- Sleeve that gives a prosthetic finger's middle segment its shape and passes the load of a carried bag, 950 N once, to the metal link inside.
- Datum: middle joint; x palmward, z tipward, mm.
- Link: two cheeks, 8.4 over both, gap 5.2. Their palm edges are straight, 3.9 from the joint, lean 10° palmward and run 18 long. The sleeve comes on along them from the tip.
- Already fitted when it slides on: the tip link, 5 wide and 10.1 deep square to the slide, which must pass through. As the finger bends, its horn swings out through the sleeve's back, from about 13 tipward of the joint on.
- An M2 x 3 set screw bears on the link's back at (-5.5, -4.0), where a web joins the cheeks. Its end sinks 0.8 into a dimple there.
- As the finger bends, a neck swings in from the palm side, 5 wide at the joint and 6.1 where it crosses the sleeve's skin at full bend. Pawl dogs, 8.8 wide, stand at the knuckle end.
- A silicone pad, 1.1 thick, will cover palm and flanks.
- Outside width with pad: 17 at most. Worn in rain. 600 a year.

A closed sleeve with hollows on every side can't be milled simply, and 600 a year don't ask for a hard mould. It is printed in PA12 powder.

The inner room is 8.7 mm wide, and its floor lies on the cheeks' straight palm edges. Beside the 6.4 mm notch for the neck, at least 1 mm of each cheek still bears over 15 mm: 950 / (2 x 1 x 15) = 32 MPa, which PA12 stands.

A channel 5.4 mm wide lets the tip link through. The knuckle end flares from 10 mm outward, to pass the dogs.

Under the pad the skin is set back by 1.1 mm, so silicone and bare nylon back end nearly flush. Over the pad's area the whole is 14.4 mm wide, which leaves about 1.7 mm of nylon beside each cheek. The set screw forms its own thread in a 1.7 mm pilot hole. Outer rims are rounded 0.8 mm where the nylon shows.

The part in CadQuery (millimetres):

```python
"""Middle fairing. A closed sleeve: the shell on its back, and the core under its pad.

The origin is the finger's knuckle pin, and the middle joint lies at x -1.5, z 43; x toward the palm, z toward the tip, y across.
A lean is an angle from +z toward +x.
"""

import math
import cadquery as cq


def out(point, lean, distance):
    """The point that lies so far from another at that lean."""
    return point[0] + distance * math.sin(math.radians(lean)), point[1] + distance * math.cos(math.radians(lean))


def lean_of(a, b):
    return math.degrees(math.atan2(b[0] - a[0], b[1] - a[1]))


B3 = (-1.5, 43)
M2_PILOT = 1.7
MIDDLE_R = 3.9
MIDDLE_BACK = [(-4.4, 50, 20), (-8.6, 32.2, 3)]
BACK_LEAN = lean_of(MIDDLE_BACK[1], MIDDLE_BACK[0])
PAD_T = 1.1
FAIRING_RIM_R = 0.8
ROOM_W, ROOM_PLAY = 8.7, 0.25
MIDDLE_ROWS = [(26, -7.4, 10, 7.1, 0.2), (29, -9.4, 10.1, 7.2, 0.24), (33, -10.1, 10.2, 7.2, 0.27), (39, -9.6, 10.1, 7.2, 0.29), (45, -8.5, 9.9, 7.2, 0.33), (52, -6.9, 9.4, 7.2, 0.42), (57, -5.6, 9.1, 7, 0.48), (60, -4.2, 8.9, 6.5, 0.5)]
MIDDLE_FULL = (2.8, 3.6)
MIDDLE_SIDE = [(-2.2, 27.3, 2.5), (0.8, 33.5, 12), (5, 40.2, 12), (12, 46.4, 0), (12, 54.6, 0), (4, 57.5, 10), (-1.5, 57.7, 5), (-6, 59.4, 0), (-13, 59.4, 0), (-13, 31, 0), (-6.8, 27.3, 3)]
MIDDLE_SEAM = [(-5.2, 24), (-6.1, 33), (-5, 41), (-2.4, 49), (0.9, 57.3), (3, 62)]
MOUTH = [(5.6, 24, 0), (5, 29.5, 0)]  # (y, z, r): it flares, and passes the pawl's dogs with 0.7 a side and more
RELIEF_W, PALM_RELIEF = 6.4, ((2.6, 50.6), (13, 43.2))
SLIDE_LEAN, LIP_Z = 10, 31  # the middle fairing slides on along the palm edges of the link's cheeks
CHANNEL_W, CHANNEL_BACK, CHANNEL_PALM, NOTCH_FROM, HORN_ROOM = 5.4, -5.3, 5.3, 53.8, ((-2, 46), (-5.6, 55))  # room for the tip link to pass, and for its horn to swing
FAIRING_SCREW_AT = 7


def outline(nodes, plane="XZ"):
    """A closed wire of lines and tangent arcs through corners (x, y, r)."""
    bends = []
    for before, node, after in zip(nodes[-1:] + nodes[:-1], nodes, nodes[1:] + nodes[:1]):
        corner = cq.Vector(*node[:2])
        way_in = (corner - cq.Vector(*before[:2])).normalized()
        way_on = (cq.Vector(*after[:2]) - corner).normalized()
        setback = node[2] * math.tan(way_in.getAngle(way_on) / 2)
        bends.append((corner - way_in * setback, corner + way_on * setback, node[2]))
    start = bends[-1][1]
    wire = cq.Workplane(plane).moveTo(start.x, start.y)
    for first, last, r in bends:
        wire = wire.lineTo(first.x, first.y)
        if r:
            wire = wire.tangentArcPoint(last, relative=False)
    return wire.close()


def corners(*points):
    return [(*point, 0) for point in points]


def plan(half, plane="YZ"):
    """An outline that is the same on both sides of the finger."""
    return outline(half + [(-y, z, r) for y, z, r in reversed(half)], plane)


def even(rows, count):
    """Rows at even steps, on curves that pass through the given ones and never overshoot them."""
    steps = [math.hypot(b[0] - a[0], max(abs(v - u) for u, v in zip(a[1:5], b[1:5]))) for a, b in zip(rows, rows[1:])]
    rates = [[(v - u) / h for u, v in zip(a, b)] for a, b, h in zip(rows, rows[1:], steps)]
    slopes = [rates[0], *([2 * p * q / (p + q) if p * q > 0 else 0 for p, q in zip(a, b)] for a, b in zip(rates, rates[1:])), rates[-1]]
    result = []
    for i in range(count):
        s, k = i * sum(steps) / (count - 1), 0
        while k < len(steps) - 1 and s > steps[k]:
            s, k = s - steps[k], k + 1
        t, h = s / steps[k], steps[k]
        result.append([(1 + 2 * t) * (1 - t) ** 2 * a + t * (1 - t) ** 2 * h * p + t * t * (3 - 2 * t) * b + t * t * (t - 1) * h * q
                       for a, b, p, q in zip(rows[k], rows[k + 1], slopes[k], slopes[k + 1])])
    return result


def inset(rows, wall):
    """The rows of the surface that lies a wall's thickness further in."""
    result = []
    for k, row in enumerate(rows):
        below, above = rows[max(k - 1, 0)], rows[min(k + 1, len(rows) - 1)]
        inward = [way * (above[i] - below[i]) / (above[0] - below[0]) for i, way in zip((1, 2, 3, 4), (1, -1, 1, -1))]
        sink = math.sin(math.atan(sum(inward) / 4))
        sides = [row[i] + way * wall * (math.hypot(1, s) - s * sink) for i, way, s in zip((1, 2, 3, 4), (1, -1, 1, -1), inward)]
        result.append([row[0] - wall * sink, *sides, *row[5:]])
    return result


def oval(count, fullness):
    """Points round a rounded square of half width 1, from the back; the fullness on each side is 2 for a circle."""
    for k in range(count):
        u, v = -math.cos(math.tau * k / count), -math.sin(math.tau * k / count)
        n = fullness(u, v)
        size = (abs(u) ** n + abs(v) ** n) ** (1 / n)
        yield u / size, v / size


def skin(sections):
    wires = [
        cq.Wire.assembleEdges([cq.Edge.makeSpline([cq.Vector(*p) for p in points], periodic=True, parameters=list(range(len(points) + 1)))])
        for points in sections
    ]
    return cq.Workplane(obj=cq.Solid.makeLoft(wires))


def finger_skin(depth=0):
    """The outer body of the middle segment, or the one that lies so deep in it."""
    rows = inset(even([(z, back, palm, -half, half, share) for z, back, palm, half, share in MIDDLE_ROWS], 14), depth)
    return skin([[(back + (palm - back) * (share + u * (1 - share if u > 0 else share)), v * half, z) for u, v in oval(20, lambda u, v: MIDDLE_FULL[u > 0])]
                 for z, back, palm, _, half, share in rows])


def behind_seam(seam):
    """The side view's part that lies toward the back of a seam."""
    return cq.Workplane("XZ").spline(seam).lineTo(-30, seam[-1][1]).lineTo(-30, seam[0][1]).close()


def on_slide(along, aside):
    """A point so far from the middle joint along the fairing's way on, and so far toward the palm."""
    return out(out(B3, SLIDE_LEAN, along), SLIDE_LEAN + 90, aside)


def middle_room():
    """The side view of the room for the middle link's cheeks; the hook load bears on their palm edges."""
    knee, (bulge_x, bulge_z, _) = MIDDLE_BACK
    lip = (bulge_x - ROOM_PLAY - (bulge_z - LIP_Z) * math.tan(math.radians(BACK_LEAN)), LIP_Z)
    return outline([*corners((-13, 22), on_slide(-20, MIDDLE_R), on_slide(21, MIDDLE_R), (-0.2, 63)), (knee[0] - ROOM_PLAY, *knee[1:]), *corners(lip, (-13, LIP_Z))])


def palm_relief():
    """The side view of the notch that the main link's neck enters as the finger bends."""
    inner, outer = PALM_RELIEF
    return outline(corners(inner, B3, (B3[0], 30), (outer[0], 30), outer))


def middle_channel():
    """The side view of the way that the tip link takes through the fairing."""
    return outline(corners(on_slide(-20, CHANNEL_BACK), on_slide(-20, CHANNEL_PALM), on_slide(21, CHANNEL_PALM), on_slide(21, CHANNEL_BACK)))


def back_shell():
    """The bare nylon back of the segment, with its rims rounded."""
    shell = (
        finger_skin()
        .intersect(behind_seam(MIDDLE_SEAM).extrude(15, both=True))
        .intersect(outline(MIDDLE_SIDE).extrude(15, both=True))
    )
    skin_edges = shell.faces("%BSPLINE").edges().vals()
    return (
        shell.faces("%PLANE or %CYLINDER").edges()
        .filter(lambda edge: any(edge.isSame(other) for other in skin_edges))
        .fillet(FAIRING_RIM_R)
    )


def fairing_screw_plane(height):
    """A plane across the fairing screw's axis, so high over the middle link's back, with its normal outward."""
    x, z = out(out(MIDDLE_BACK[1], BACK_LEAN, FAIRING_SCREW_AT), BACK_LEAN - 90, height)
    normal_x, normal_z = out((0, 0), BACK_LEAN - 90, 1)
    return cq.Plane(origin=(x, 0, z), xDir=(0, 1, 0), normal=(normal_x, 0, normal_z))


horn_room = outline(corners(HORN_ROOM[1], HORN_ROOM[0], (2, 55), (-2, 62), (-5.6, 62)))
notch = plan([(CHANNEL_W / 2, NOTCH_FROM, 1.5), (CHANNEL_W / 2, 62, 0)])

fairing = (
    finger_skin(PAD_T)
    .intersect(outline(MIDDLE_SIDE).extrude(15, both=True))
    .union(back_shell())
    .cut(middle_room().extrude(ROOM_W / 2, both=True))
    .cut(plan(MOUTH).extrude(15, both=True))
    .cut(middle_channel().extrude(CHANNEL_W / 2, both=True))
    .cut(palm_relief().extrude(RELIEF_W / 2, both=True))
    .cut(horn_room.extrude(CHANNEL_W / 2, both=True))
    .cut(notch.extrude(-12))
    .cut(cq.Workplane(fairing_screw_plane(4)).circle(M2_PILOT / 2).extrude(-5))
)

result = fairing
```
